- Locks the sliding frame of a hand-held pastry cutter when a wing nut is tightened from the front by one hand.
- Everything is measured forwards from the rear face of the rearmost bar:
  - 0 to 1.8 mm: bar with a 4.5 mm square hole, corners R0.8. The screw must not turn in it or drop back.
  - 1.8 to 3.6 mm: bar with a 4.5 mm hole, turning.
  - 3.6 to 5.4 mm: spacer, 5.1 mm hole.
  - 5.4 to 7.4 mm: arm with a 4.5 mm slot, along which the screw slides.
  - 7.4 to 8.7 mm: flat and wave washers.
  - From 8.7 mm: M4 wing nut, threaded over 3.2 mm.
- Tightening torque 0.8 N m, a clamp force of about 1000 N.
- Food, water and detergent.
- Quantity: 100,000 a year.

One hand on the nut means that the rear bar has to hold the screw. A square neck, 4.6 mm across in the 4.5 mm hole, presses in and carries the torque. It is 1.6 mm long in a 1.8 mm bar, so it never holds the next bar off and the clamp force goes through the stack.

The plain shank is 4.4 mm across, for 0.1 mm of play in the slot. It ends at 6.4 mm, halfway through the arm, so the washer always lands on the arm and not on a shoulder. The M4 thread starts at about 7.5 mm, before the nut. The end at 16 mm stands 4.1 mm beyond the nut's thread, so the nut can be slackened well without coming off.

The 1000 N puts about 115 MPa on the thread's 8.8 mm², which 304 stainless carries. Heading forms the 8 mm head and the square neck together, and the thread is rolled.

The model, in FreeCAD:

```python
"""Lock screw."""

import FreeCAD as App
import Part
from FreeCAD import Vector

HOLE = 4.5
PLAY = 0.1
GRIP = 0.1  # of press fits
PIN = HOLE - PLAY
LINK_T = 1.8
SPACER_T = LINK_T
STACK = SPACER_T + 2 * LINK_T
ARM_T = 2
HEAD_D, HEAD_H, HEAD_R = 8, 1.4, 0.5
EDGE_R, CHAMFER = 0.2, 0.4  # of headed pieces
LOCK_M, LOCK_P, LOCK_L = 4, 0.7, 16  # ISO M4
SQUARE, SQUARE_L, SQUARE_R = HOLE + GRIP, LINK_T - 0.2, 0.8  # the neck, pressed into its link so that the screw neither turns nor drops back
LOCK_SHOULDER = STACK + ARM_T / 2
LOCK_BLANK_D, LOCK_THREAD_AT = LOCK_M - 0.65 * LOCK_P, LOCK_SHOULDER + 1.5 * LOCK_P  # the rolled thread's run-out

head = Part.makeCylinder(HEAD_D / 2, HEAD_H, Vector(0, 0, -HEAD_H))
head = head.makeFillet(HEAD_R, [e for e in head.Edges if e.CenterOfMass.z < -HEAD_H + 0.01])
head = head.makeFillet(EDGE_R, [e for e in head.Edges if e.CenterOfMass.z > -0.01])

profile = [
    (0, 0),
    (PIN / 2, 0),
    (PIN / 2, LOCK_SHOULDER),
    (LOCK_BLANK_D / 2, LOCK_SHOULDER + CHAMFER),
    (LOCK_BLANK_D / 2, LOCK_THREAD_AT),
    (LOCK_M / 2, LOCK_THREAD_AT),
    (LOCK_M / 2, LOCK_L - CHAMFER),
    (LOCK_M / 2 - CHAMFER, LOCK_L),
    (0, LOCK_L),
    (0, 0),
]
shank = Part.Face(Part.makePolygon([Vector(x, 0, z) for x, z in profile]))
shank = shank.revolve(Vector(0, 0, 0), Vector(0, 0, 1), 360)

neck = Part.makeBox(SQUARE, SQUARE, SQUARE_L, Vector(-SQUARE / 2, -SQUARE / 2, 0))
neck = neck.makeFillet(SQUARE_R, [e for e in neck.Edges if abs(e.tangentAt(e.FirstParameter).z) > 0.9])

result = head.fuse(shank).fuse(neck).removeSplitter()
Part.show(result)
```
